Lower half of the sealed hand control on an underwater scooter. Datum: grip-bolt axis on the carrier's top face; y forward, z up.

- Carrier: 5 mm arm with a round end of 20 mm radius about the datum; it runs off toward −x and 26° forward, so that its front edge stands at y 26.8 where x is −10.2; key holes 5.24 at x ±7.5, y 7.5. M8 insert 6.4 long, hole 9.6, head 12.7 × 1.2 on the carrier. Twist 2 N·m.
- Lid: meets at z 29, outline 58 wide, y −32 to 57, with an O-ring on the rim. Its spigot, 3.6 in from the outline, reaches down to z 24.2 and props the walls against the water. Screws from below at x ±21.4, y −15 and x ±19.4, y 39.3, each with a 3.5 × 1.5 O-ring at z 23.
- Board: underside z 21, screws at (0, −9) and (±9, 46).
- Two M8 buttons in the rear wall, x ±8.5, z 13, clamping 5.5.
- Trigger below: 14 wide, 2 mm pin at y 47, z −4.5; spring at y 39.5.
- Hall switch, 4 × 3 × 1.6, at y 34, reads the trigger's magnet through the closed floor; potted.
- Seawater, 20 m deep. 1,000 a year.

Depth sets the walls. The floor is 50 mm wide inside; as a clamped plate of 3.5 mm at 2 bar it sees 0.5 × 0.2 × (50/3.5)² = 20 MPa, which PC-ABS carries. The tub is moulded with 1° of draft and parted at its rim, so the O-ring gets an unbroken face.

Nothing that moves passes the floor. The Hall switch lies in a pocket with 1.5 mm left below it, inside a small dam that holds the potting. The insert sits in a closed boss, and its head bears on the carrier; two pegs take the twist.

Four posts of 10.6 rise round the lid's screws, each with a seat for its O-ring, so water in a screw hole stays there. Bosses thicken the rear wall by 2 mm to the buttons' 5.5. Under the floor, ahead of the carrier's edge, two cheeks hold the trigger's pin, and a hood covers its root. One slide forms the button holes, another the pin's.

The model, in build123d:

```python
"""Controller tub."""

import math
from build123d import *

SIDES = (1, -1)
X, Y, Z = Vector(1, 0, 0), Vector(0, 1, 0), Vector(0, 0, 1)
DRAFT = 0.6
CLEAR = 3.2
SMALL_PILOT = 1.7
KEY_PEGS = [(s * 7.5, 7.5) for s in SIDES]
KEY_D = 5
KEY_LENGTH = 3.5
GRIP_INSERT = (9.6, 6.4)
INSERT_HEAD = (12.7, 1.2)
HEAD_W = 58
HEAD_Y = (-32, 57)
HEAD_R = (16, 26)
TUB_TOP, HEAD_WALL, HEAD_DRAFT = 29, 3.5, 1
POST_GLAND = (1.15, 6.7)
HEAD_SCREWS, HEAD_SEAT, POST_TOP = [(s * x, y) for s in SIDES for x, y in ((21.4, -15), (19.4, 39.3))], 20.2, 23.7
BUTTON_X = 8.5
BUTTON_Z = 13
BUTTON_BOSS = (12.4, 2)
BUTTON_GRIP = HEAD_WALL + BUTTON_BOSS[1]
CONTROL_Z = 21
CONTROL_SCREWS = [(0, -9), (-9, 46), (9, 46)]
SENSOR_Y = 34
SENSOR_Z = 1.5
SENSOR_WELL = (6.6, 5.8)
SENSOR_WELL_TOP = 7.5
PIVOT, TRIGGER_W, CHEEK_Y, CHEEK_DEPTH = (0, 47, -4.5), 14, (27, 46), 27
HOOD_Y, HOOD_DEPTH = (53.3, 55.3), 9  # covers the trigger's root
TRIGGER_SPRING_Y = 39.5
PIVOT_HOLE = 2.1


def slope(degrees):
    return math.tan(math.radians(degrees))


def facing(at, way, x_dir=None):
    return Location(Plane(at, x_dir=x_dir, z_dir=way))


def peg(at, way, d, length, draft=DRAFT):
    """A boss or core pin that is d across at its root and narrows along its way."""
    plane = Plane(at, z_dir=way)
    return Solid.make_cone(d / 2, d / 2 - length * slope(draft), length, plane) if draft else Solid.make_cylinder(d / 2, length, plane)


def pad(xs, ys, zs, way, draft=DRAFT):
    """A rib or block that narrows along its way."""
    spans, k = [sorted(v) for v in (xs, ys, zs)], [abs(v) for v in way].index(1)
    ends = spans[k][::int(tuple(way)[k])]
    (i, j), wires = [n for n in range(3) if n != k], []
    for level, inset in zip(ends, (0, abs(ends[1] - ends[0]) * slope(draft))):
        corners = [{k: level, i: spans[i][a] + inset * (1 - 2 * a), j: spans[j][b] + inset * (1 - 2 * b)} for a, b in ((0, 0), (1, 0), (1, 1), (0, 1))]
        wires.append(Wire.make_polygon([(c[0], c[1], c[2]) for c in corners]))
    return Solid.make_loft(wires, ruled=True)


def rounded(corners):
    """A face from corners x, y, radius."""
    edges, ends = [], []
    for k, (x, y, r) in enumerate(corners):
        p = Vector(x, y)
        a, b = ((Vector(*corners[(k + step) % len(corners)][:2]) - p).normalized() for step in (-1, 1))
        half = math.radians(a.get_angle(b)) / 2
        ends.append((p + a * r / math.tan(half), p + b * r / math.tan(half)))
        if r:
            edges.append(Edge.make_three_point_arc(ends[-1][0], p + (a + b).normalized() * (r / math.sin(half) - r), ends[-1][1]))
    face = Face(Wire(edges + [Edge.make_line(ends[k - 1][1], ends[k][0]) for k in range(len(ends))]))
    return face if face.normal_at().Z > 0 else -face


def key_pegs():
    return [peg((x, y, 0), -Z, KEY_D, KEY_LENGTH, 2) for x, y in KEY_PEGS]


def insert_bore():
    return peg((0, 0, 0), Z, GRIP_INSERT[0], GRIP_INSERT[1] + 0.2, 0.52) + peg((0, 0, 0), Z, INSERT_HEAD[0] + 0.1, INSERT_HEAD[1], 0)


def head_corners(inset):
    w, (rear, front) = HEAD_W / 2 - inset, HEAD_Y
    return [(-w, rear + inset, HEAD_R[0] - inset), (w, rear + inset, HEAD_R[0] - inset), (w, front - inset, HEAD_R[1] - inset), (-w, front - inset, HEAD_R[1] - inset)]


def head_body(*levels):
    """A body with the controller's outline, through levels z, inset."""
    return Solid.make_loft([Pos(0, 0, z) * rounded(head_corners(inset)).outer_wire() for z, inset in levels], ruled=True)


def tub_body(wall=0.0):
    return head_body((wall, wall + (TUB_TOP - wall) * slope(HEAD_DRAFT)), (TUB_TOP, wall))


def button_place(s):
    """Where a button's bezel seats on its boss of the leaning rear wall."""
    return facing((s * BUTTON_X, HEAD_Y[0] + (TUB_TOP - BUTTON_Z) * slope(HEAD_DRAFT) - BUTTON_BOSS[1], BUTTON_Z), (0, -1, -slope(HEAD_DRAFT)), X)


def button_holes():
    return [peg((s * BUTTON_X, HEAD_Y[0] - BUTTON_BOSS[1] - 1, BUTTON_Z), Y, 8.4, BUTTON_GRIP + 2) for s in SIDES]


def pivot_hole(d):
    return peg((-12, *PIVOT[1:]), X, d, 24, 0)


def tub_wells():
    return [insert_bore(), *[peg((x, y, HEAD_SEAT), -Z, 5.9, HEAD_SEAT + 1, -0.52) + peg((x, y, HEAD_SEAT), Z, CLEAR, POST_TOP - HEAD_SEAT, 0) for x, y in HEAD_SCREWS]]


def sensor_well(wall=0.0):
    """The room for the potting over the Hall switch; with a wall, the dam round it."""
    w, length = (v / 2 + wall for v in SENSOR_WELL)
    return pad((-w, w), (SENSOR_Y - length, SENSOR_Y + length), (HEAD_WALL, SENSOR_WELL_TOP), Z if wall > 0 else -Z, 2)


gap, (depth, d) = TRIGGER_W / 2 + 0.3, POST_GLAND
with BuildPart() as tub:
    add(tub_body())
    fillet(tub.edges().group_by(Axis.Z)[0], 2)
    add(tub_body(HEAD_WALL), mode=Mode.SUBTRACT)
    add([button_place(s) * peg((0, 0, 0), -Z, BUTTON_BOSS[0], BUTTON_BOSS[1] + 1, -12) for s in SIDES])
    add([*key_pegs(), peg((0, 0, 1), Z, 16.6, GRIP_INSERT[1] + 2.2)])
    add([peg((x, y, 2), Z, 10.6, POST_TOP - 2, 0.52) for x, y in HEAD_SCREWS])
    add([peg((x, y, POST_TOP), -Z, d, depth, 0) for x, y in HEAD_SCREWS], mode=Mode.SUBTRACT)
    for x, y in CONTROL_SCREWS:
        add(peg((x, y, 1), Z, 4.9, CONTROL_Z - 1))
        add(peg((x, y, CONTROL_Z), -Z, SMALL_PILOT + 0.1, 6), mode=Mode.SUBTRACT)
    with BuildPart():  # cheeks that carry the trigger, and its hood
        with BuildSketch(Plane.YZ):
            add(rounded([(CHEEK_Y[0], 2.2, 0), (CHEEK_Y[0] + 0.5, -CHEEK_DEPTH, 2), (CHEEK_Y[1] - 0.5, -CHEEK_DEPTH, 3), (CHEEK_Y[1], -HOOD_DEPTH, 1),
                         (HOOD_Y[1] - 0.2, -HOOD_DEPTH, 1), (HOOD_Y[1], 2.2, 0)]))
        extrude(amount=12, both=True)
        add(pad((-gap - 2.9, gap + 2.9), (0, 70), (-CHEEK_DEPTH - 1, 2.2), -Z), mode=Mode.INTERSECT)
        add(pad((-gap - 0.3, gap + 0.3), (CHEEK_Y[0] + 2.4, HOOD_Y[0] + 0.3), (-CHEEK_DEPTH - 1, 0), Z), mode=Mode.SUBTRACT)
    add([peg((0, TRIGGER_SPRING_Y, 0), -Z, 3, 2, 5), sensor_well(1.7)])
    add([sensor_well(), pad((-2.3, 2.3), (SENSOR_Y - 1.8, SENSOR_Y + 1.8), (SENSOR_Z, HEAD_WALL), -Z, 3)], mode=Mode.SUBTRACT)
    add([*tub_wells(), *button_holes(), pivot_hole(PIVOT_HOLE)], mode=Mode.SUBTRACT)

result = tub.part
```
